Behind the front cover of a factory robot, a depth camera looks straight ahead through a small window. This part holds it on a level steel plate, 1.2 mm thick.

Requirements, from the plate's top and the middle of the camera's back face:
- Camera axis 13.8 mm above the plate. The body is 78 x 18 x 14 mm and weighs 45 g, with M3 threads 15 mm either side of the axis.
- The USB plug leaves upwards, 25 mm to one side. Its 4 mm lead must be held 40 to 55 mm above the camera's top edge, so that jolts over sills don't work the plug loose.
- The plate has two 3.2 mm locating holes, 18 mm either side and 14 mm behind the camera's back. It runs on 60 mm behind the camera.
- Height available: 100 mm.
- The camera must be replaceable; the bracket stays.
- 200 robots a year, one each.

With only 45 g to carry, the bracket is sized for handling and welding. An angle of 1.5 mm DC01 is enough: a 24 mm foot on the plate and a 22 mm upright behind the camera, 64 mm wide. Two 3.4 mm holes in the upright take the camera's M3 screws.

The lead needs a hold well above the camera, so a tongue 14 mm wide runs up from the same upright, in line with the plug. Notches 2 mm deep in both its edges keep a cable tie from sliding. They sit 55 mm above the camera's axis, which is 46 mm above its top edge. The tongue adds no second part and no extra bend.

Two 3.2 mm holes in the foot match those in the plate. Pins through both set the camera square to its window while the foot is welded, so nothing needs adjusting afterwards.

CAD program (FreeCAD, mm):

```python
"""Camera bracket. The camera's lead is tied to its tongue, just above the plug."""

import math

import FreeCAD as App
import Part
from FreeCAD import Vector


def both(*points):
    """Each place and its twin on the other side of x = 0."""
    return [(side * x, y) for x, y in points for side in (1, -1)]


CLEAR = {3: 3.4, 4: 4.5, 6: 6.6, 8: 8.4}  # clearance holes
SKIN = 1.2
ROOF_Z = 194
PILOT_D = 3.2
PILOTS = both((18, 14))
LOW_WINDOW_Z = 209
BRACKET_SHEET = 1.5
CAMERA_TAPS = 15
CAMERA_PLUG_X = 25
TONGUE_W, TONGUE_TIE_Z, TIE_NOTCH = 14, 264, (5, 2)  # where the camera's lead is tied


def folded(x, height, depth, t, r=None):
    """The section at x of a sheet that stands on y = 0 and lies on z = 0, bent with the inside radius r."""
    r = r or t
    c = r + t  # the bend's axis is at y = z = c

    def line(a, b):
        return Part.LineSegment(Vector(x, *a), Vector(x, *b)).toShape()

    def bend(radius):
        m = c - radius * math.sqrt(0.5)
        return Part.Arc(Vector(x, c - radius, c), Vector(x, m, m), Vector(x, c, c - radius)).toShape()

    edges = [
        line((0, height), (0, c)),
        bend(r + t),
        line((c, 0), (depth, 0)),
        line((depth, 0), (depth, t)),
        line((depth, t), (c, t)),
        bend(r),
        line((t, c), (t, height)),
        line((t, height), (0, height)),
    ]
    return Part.Face(Part.Wire(edges))


high, tie = (z - ROOF_Z - SKIN for z in (LOW_WINDOW_Z, TONGUE_TIE_Z))
half = CAMERA_PLUG_X + TONGUE_W / 2
sheet = folded(-half, high + 8, 24, BRACKET_SHEET).extrude(Vector(2 * half, 0, 0))

tongue = Part.makeBox(TONGUE_W, BRACKET_SHEET, tie + 7 - high, Vector(-CAMERA_PLUG_X - TONGUE_W / 2, 0, high))
corners = [e for e in tongue.Edges if e.BoundBox.YLength > 1 and e.CenterOfMass.z > tie]
tongue = tongue.makeFillet(3, corners)
for x, z in both((TONGUE_W / 2, 0)):
    notch = Part.makeBox(
        2 * TIE_NOTCH[1], BRACKET_SHEET + 2, TIE_NOTCH[0],
        Vector(x - CAMERA_PLUG_X - TIE_NOTCH[1], -1, tie + z - TIE_NOTCH[0] / 2),
    )
    notch = notch.makeFillet(1, [e for e in notch.Edges if e.BoundBox.YLength > 1])
    tongue = tongue.cut(notch)

bracket = sheet.fuse(tongue).removeSplitter()
for x, z in both((CAMERA_TAPS, high)):
    bracket = bracket.cut(Part.makeCylinder(CLEAR[3] / 2, BRACKET_SHEET + 2, Vector(x, -1, z), Vector(0, 1, 0)))
for x, y in PILOTS:
    bracket = bracket.cut(Part.makeCylinder(PILOT_D / 2, BRACKET_SHEET + 2, Vector(x, y, -1)))

result = bracket
Part.show(result)
```
